A 60 g motor with a round body, Ø16.46 h6, has to be held in the bore of a handheld welding gun. This part adapts one to the other. Distances are from the bore's rear mouth.

- Gun bore: Ø24 H8, 18 mm long. The part slides in from the rear and stops on the mouth.
- Behind the mouth: room for Ø26, 18 mm long, beside a connector.
- The motor can be set to any angle and shifted by 0.5 mm, then must stay put in a 300 g shock, which is 180 N.
- Over that shift, a bearing in the motor lies from 13.9 to 18.9 mm behind the mouth; don't clamp there.
- Dust must not pass along the gun's bore. A silicone O-ring, 20.5 × 2, is in stock.
- At most 30 g. 5,000 a year.

The weight limit settles the material: these 8 cm³ weigh 22 g in aluminium 6061-T6, and 63 g in steel. The part is turned, then cross-drilled and tapped, and anodised.

Its front lands are Ø23.96, a sliding fit in the gun. The barrel behind them is Ø25.5 and 16.3 mm long, and its front edge is the shoulder. Between the lands, a groove of Ø20.6 × 2.2 leaves 1.7 mm for the 2 mm cord, a squeeze of 15%. There is also a Ø20.3 neck, 3 mm wide.

The bore is Ø16.5 H7. Two M4 set screws sit 2.5 and 12.5 mm behind the mouth; the rear one's flat point is Ø2.5 and ends at 13.75 mm, 0.15 mm short of the bearing. The barrel's 4.5 mm wall takes a 4 mm long screw without letting it stand proud. At 500 N each, with friction of 0.15 at the screws and at the wall opposite, they hold 2 × 0.15 × 1,000 = 300 N, against 180.

That holds the motor in the part, but only the O-ring's friction keeps the part from sliding back out of the gun. There the shock pulls on both, with 0.082 kg × 300 × 9.81 = 241 N, which is too much for an O-ring. The gun needs an M2.5 set screw with a cone point in its wall, 3.5 mm in front of the mouth. The cone presses on the neck's front edge, at 4.5 mm, and so holds the shoulder against the mouth without play. Round the hole's inner edge, as the O-ring slides past it.

The part in CadQuery (millimetres):

```python
"""Sleeve. Origin: the middle of the rear face. z runs into the gun, whose mouth lies at z = 16.3. The set screws lie along +x."""

import math
import cadquery as cq

BODY_D = 16.5  # the bore, for the motor's body
SLIDE_PLAY = 0.04
SLEEVE_L = 33.5
BARREL_D, BARREL_L = 25.5, 16.3
GUN_BORE = 24
LAND_D = GUN_BORE - SLIDE_PLAY
NECK_D, NECK_FROM, NECK_W, NECK_R = 20.3, 17.8, 3, 0.3
GROOVE_D, GROOVE_FROM, GROOVE_W = 20.6, 25.5, 2.2
RECESS_D, RECESS_DEPTH = 21, 0.6
BARREL_CHAMFER, NOSE_CHAMFER, LEAD_IN, EDGE = 1, 0.4, 0.3, 0.15
RING_PITCH, RING_DEPTH, RING_R = 0.4, 0.025, 0.8  # fine turned rings on both lands
RING_ROWS = ((21.3, 10), (28.2, 12))  # first ring and count on each land
SET_SCREW_D = 4
SET_SCREW_SINK = 4.7
SET_SCREW_FIRST, SET_SCREW_STEP = 3.8, 10
SET_SCREW_HEIGHTS = [SET_SCREW_FIRST, SET_SCREW_FIRST + SET_SCREW_STEP]


def rings(section, first, count):
    """Continue the half section along a land, through its row of rings."""
    half_width = math.sqrt(RING_R**2 - (RING_R - RING_DEPTH) ** 2)
    for k in range(count):
        z = first + k * RING_PITCH
        section = section.lineTo(land_r, z - half_width).threePointArc((land_r - RING_DEPTH, z), (land_r, z + half_width))
    return section


neck_to, groove_to = NECK_FROM + NECK_W, GROOVE_FROM + GROOVE_W
body_r, barrel_r, land_r = BODY_D / 2, BARREL_D / 2, LAND_D / 2
neck_r, groove_r, recess_r = NECK_D / 2, GROOVE_D / 2, RECESS_D / 2

# recess, barrel and neck
section = (
    cq.Workplane("XZ")
    .moveTo(body_r, RECESS_DEPTH + LEAD_IN)
    .lineTo(body_r + LEAD_IN, RECESS_DEPTH)
    .lineTo(recess_r, RECESS_DEPTH)
    .lineTo(recess_r, 0)
    .lineTo(barrel_r - BARREL_CHAMFER, 0)
    .lineTo(barrel_r, BARREL_CHAMFER)
    .lineTo(barrel_r, BARREL_L - LEAD_IN)
    .lineTo(barrel_r - LEAD_IN, BARREL_L)
    .lineTo(land_r, BARREL_L)
    .lineTo(land_r, NECK_FROM - LEAD_IN)
    .lineTo(land_r - LEAD_IN, NECK_FROM)
    .lineTo(neck_r + NECK_R, NECK_FROM)
    .tangentArcPoint((-NECK_R, NECK_R))
    .lineTo(neck_r, neck_to - NECK_R)
    .tangentArcPoint((NECK_R, NECK_R))
    .lineTo(land_r - EDGE, neck_to)
    .lineTo(land_r, neck_to + EDGE)
)

# first land and groove
section = (
    rings(section, *RING_ROWS[0])
    .lineTo(land_r, GROOVE_FROM - EDGE)
    .lineTo(land_r - EDGE, GROOVE_FROM)
    .lineTo(groove_r, GROOVE_FROM)
    .lineTo(groove_r, groove_to)
    .lineTo(land_r - EDGE, groove_to)
    .lineTo(land_r, groove_to + EDGE)
)

# second land and nose
section = (
    rings(section, *RING_ROWS[1])
    .lineTo(land_r, SLEEVE_L - NOSE_CHAMFER)
    .lineTo(land_r - NOSE_CHAMFER, SLEEVE_L)
    .lineTo(body_r + LEAD_IN, SLEEVE_L)
    .lineTo(body_r, SLEEVE_L - LEAD_IN)
    .close()
)

sleeve = section.revolve(360, (0, 0, 0), (0, 1, 0))

result = (
    sleeve.copyWorkplane(cq.Workplane("YZ", origin=(BARREL_D / 2, 0, 0)))
    .pushPoints([(0, z) for z in SET_SCREW_HEIGHTS])
    .cskHole(SET_SCREW_D, SET_SCREW_SINK, 90, depth=BARREL_D / 2)  # M4
)
```
